A servo motor needs its rear end closed, its rear bearing held and its brake carried. Datum: the housing's end face, Z 0, with the motor toward +Z.

- Housing: 100 outside, bore 84.06, four M4 threads on a 92 circle at 45 degrees.
- Bearing 35 outside, 10 wide, front at Z +2. It must be free to slide as the shaft warms, pushed by a wave washer that needs 1 mm behind it.
- Shaft: 17 diameter, passing through.
- Brake: seats at Z −16, centred by its 68 mm recess, held by the same M4 screws.
- Stator lead: 4.5 diameter, at radius 37.75, 90 degrees.
- Loads: 0.4 kN radial at the bearing; 18 N m from the brake.
- 80 a year.

The bearing has to run true to the housing's bore, so the 84 spigot and the bearing seat are turned in one chucking, from 6061-T6. The back is faced and drilled afterwards.

The seat is 35.02, so that the outer ring slides. It is 11 mm deep, for the ring and the wave washer, and ends on a lip with a 31 mm hole that clears the shaft. Behind the washer 8.5 mm of metal remain.

On the back stands a pilot 67.96 across and 1.5 high. It centres the brake, so the four 4.5 mm screw holes need no close fit. They take the brake's torque as 18 / 0.046 = 390 N in all, which the clamped faces carry by friction. A 5.5 mm hole lets the lead through with 0.5 mm round it, just inside the spigot.

The part in OpenSCAD (millimetres):

```openscad
/* Large motor shield. Here z = 0 is the mounting face at the motor's front; the housing's end face, the brief's Z 0, lies at z = -162. */

$fn = 192;

WAVE_GAP = 1;
SLIP = 0.04;
LEAD_IN = 0.5;
CLEAR = 4.5;  // for the M4 screws through brake and shield

d = 100;  // housing
stator = [84, 52, 130];  // outside, bore, length
front = 24;  // front wall
shield = 16;  // rear bearing shield
bearing = [17, 35, 10];  // 6003: bore, outside, width
lead = 4.5;  // to the stator

SHIELD_SPIGOT = 2;
REAR_PILOT = 1.5;
STATOR_END_GAP = 3;

eps = 0.01;

// Along the motor: the housing's end, the shield's back
end = -front - stator[2] - 2 * STATOR_END_GAP - SHIELD_SPIGOT;
back = end - shield;

tie_circle = (d + stator[0]) / 2;

// Where the stator's leads pass shield and brake.
lead_hole = (stator[0] - lead) / 2 - 2;

// The radius of the brake's recess, which holds its disc and sits on the shield's pilot.
brake_room = lead_hole - lead / 2 - 1.5;

seat = bearing[1];
spigot = stator[0] / 2;
top = end + SHIELD_SPIGOT;
floor_z = top - bearing[2] - WAVE_GAP;  // the outer ring slides, and a wave washer preloads it
pilot = brake_room - SLIP / 2;

outline = [
    [seat / 2 - 2, back - REAR_PILOT],
    [pilot, back - REAR_PILOT],
    [pilot, back],
    [d / 2, back],
    [d / 2, end],
    [spigot, end],
    [spigot, top],
    [(seat + SLIP / 2) / 2, top],
    [(seat + SLIP / 2) / 2, floor_z],
    [seat / 2 - 2, floor_z]
];

function unit(v) = v / norm(v);

// A counterclockwise turned outline with a chamfer on each outside corner.
function broken(points, size = LEAD_IN) =
    let (n = len(points))
    [for (i = [0 : n - 1])
        let (b = points[i],
             u = points[(i + n - 1) % n] - b,
             v = points[(i + 1) % n] - b)
        each cross(v, u) > 0 ? [b + size * unit(u), b + size * unit(v)] : [b]];

module drill(d, z0, z1) {
    translate([0, 0, z0 - eps])
        cylinder(d = d, h = z1 - z0 + 2 * eps);
}

difference() {
    rotate_extrude()
        polygon(broken(outline));

    // screws through brake and shield
    for (k = [0 : 3])
        rotate([0, 0, (k + 0.5) * 90])
            translate([tie_circle / 2, 0, 0])
                drill(CLEAR, back, end);

    // the stator's leads
    translate([0, lead_hole, 0])
        drill(lead + 1, back, top);
}
```
